Where a servo motor's power cable enters its plastic cap, water and oil must stay out (IP65). Heights are from the housing's top; lengths run back from the cap's front face.
- Cable: round, 6 mm, its axis 5 mm high.
- Mouth in the cap's 1.8 mm front wall: a half circle of 4.2 mm radius about the cable's axis, with flanks that lean out 1° down to a flat gasket at height 1.1.
- Behind the wall there is 2.2 mm of free length before a rib. The cap's roof is 10.8 mm high inside.
- The cap comes down from above over the cable and is screwed tight.
- Cable pull is taken elsewhere, but the seal must not be drawn out of the mouth.
- 50,000 a year.

The cap closes from above, so the seal has to fill an arched mouth and be squeezed as the cap comes down. I compression-mould it in NBR, which stands oil and water.

The nose has the mouth's shape but is 0.3 mm larger all round the arch. Its 1.5 mm wall over the cable is pressed to 1.2 mm, a fifth, which closes it on the jacket and on the cap at once. The flat underside rests on the gasket and shuts the open side of the mouth. The bore is 6 mm, the cable's own size, so it slides on before the squeeze.

Behind the wall a collar of 5.2 mm radius fills the 2.2 mm in front of the rib. It is 1 mm larger than the mouth and can't be pulled through, and it stays 0.6 mm below the roof. The mould parts at the collar's back face, so both steps draw the same way.

CAD program (build123d, mm):

```python
"""Power grommet. Its nose is larger than the cap's mouth, which closes it on the cable; its collar keeps it in the cap.

x = 0 lies 10.7 behind the cap's front face, and x grows toward that face; z = 0 is the housing's top.
"""

import math
from build123d import *

MOULD_DRAFT = 1
CABLE_D = 6
CAP_FRONT = 10.7
CAP_WALL = 1.8
GASKET_T = 1.1
POWER_Z = 5
GROMMET_R = 4.2
GROMMET_COLLAR_R = 5.2
GROMMET_COLLAR_L = 2.2
GROMMET_SQUEEZE = 0.3
GROMMET_BACK = CAP_FRONT - CAP_WALL - GROMMET_COLLAR_L


def slope(angle):
    return math.tan(math.radians(angle))


def arch(radius, centre, bottom, x):
    """A round top on flanks that lean out, across the cap at x."""
    foot = radius + (centre - bottom) * slope(MOULD_DRAFT)
    with BuildSketch(Plane.YZ.offset(x)) as sketch:
        with BuildLine():
            Polyline((-radius, centre), (-foot, bottom), (foot, bottom), (radius, centre))
            ThreePointArc((radius, centre), (0, centre + radius), (-radius, centre))
        make_face()
    return sketch.sketch


with BuildPart() as grommet:
    extrude(arch(GROMMET_R + GROMMET_SQUEEZE, POWER_Z, GASKET_T, CAP_FRONT - CAP_WALL), CAP_WALL)
    extrude(arch(GROMMET_COLLAR_R, POWER_Z, GASKET_T, GROMMET_BACK), GROMMET_COLLAR_L)
    with BuildSketch(Plane.YZ.offset(GROMMET_BACK)):
        with Locations((0, POWER_Z)):
            Circle(CABLE_D / 2)
    extrude(amount=CAP_FRONT - GROMMET_BACK, mode=Mode.SUBTRACT)

result = grommet.part
```
